Inside each plain standoff of a towel rail, something must take the head of the one screw that clamps the standoff to its upright. That is this part's whole job.

- Standoff: stainless 304 square tube, 21 mm bore, 2 mm wall. The first 3.42 mm from its end must stay free for a threaded pad, on which this part then rests.
- Screw: M4 x 8, head 7 mm across, on the tube's axis, put in from the far end.
- The screw must use the pad's full thread, but reach no more than 1.2 mm beyond the pad, where a heating cable passes.
- Up to 730 N of tension in the screw, passed on to the standoff.
- Damp bathroom air.
- Three a rail: 30,000 a year.

I work back from the screw's tip. Of 8 mm, the pad takes 3.42 mm and at most 1.2 mm may stand out beyond it. For a screw of exactly 8 mm, this part must therefore be at least 3.38 mm thick. Strip of 3.42 mm would leave 1.16 mm beyond the pad.

Screws vary more than that: an M4 x 8 may by its standard be 0.29 mm longer or shorter. With 3.42 mm strip, the longest would reach 1.45 mm beyond the pad, 0.25 mm too far toward the heating cable. The plate is therefore 3.8 mm thick. The longest screw then reaches 1.07 mm, and the shortest still comes 0.49 mm through the pad.

A plain square plate does the rest: 20.6 mm a side, so it slides into the 21 mm bore with 0.2 mm a side. That gap is small enough to weld shut, and the weld carries the screw's pull into all four walls. Stainless 304 suits the tube and the damp.

The 4.5 mm hole clears the M4 thread and leaves a ring 1.25 mm wide under the head. The corners have 1.7 mm radii, which spare the die. Hole and outline are cut in one stroke of a compound die.

The part in CadQuery (millimetres):

```python
"""End plate."""

import cadquery as cq

STANDOFF = 25
STANDOFF_WALL = 2
PLAY = 0.2  # a side, round the pads and end plates
PAD_R = 1.7  # pads and end plates
END_PLATE_T = 3.8  # keeps the tip of the longest M4 x 8 within 1.2 of the pad
PAD_SCREW = 4
CLEAR = {2.9: 3.2, 3: 3.4, 4: 4.5}  # clearance holes by screw size
STANDOFF_BORE = STANDOFF - 2 * STANDOFF_WALL
PAD = STANDOFF_BORE - 2 * PLAY
w = PAD
h = PAD
r = PAD_R
t = END_PLATE_T
hole = CLEAR[PAD_SCREW]

plate = (
    cq.Workplane("XY")
    .rect(w, h)
    .extrude(t)
    .edges("|Z")
    .fillet(r)
    .faces(">Z")
    .workplane()
    .hole(hole)
)

result = plate
```
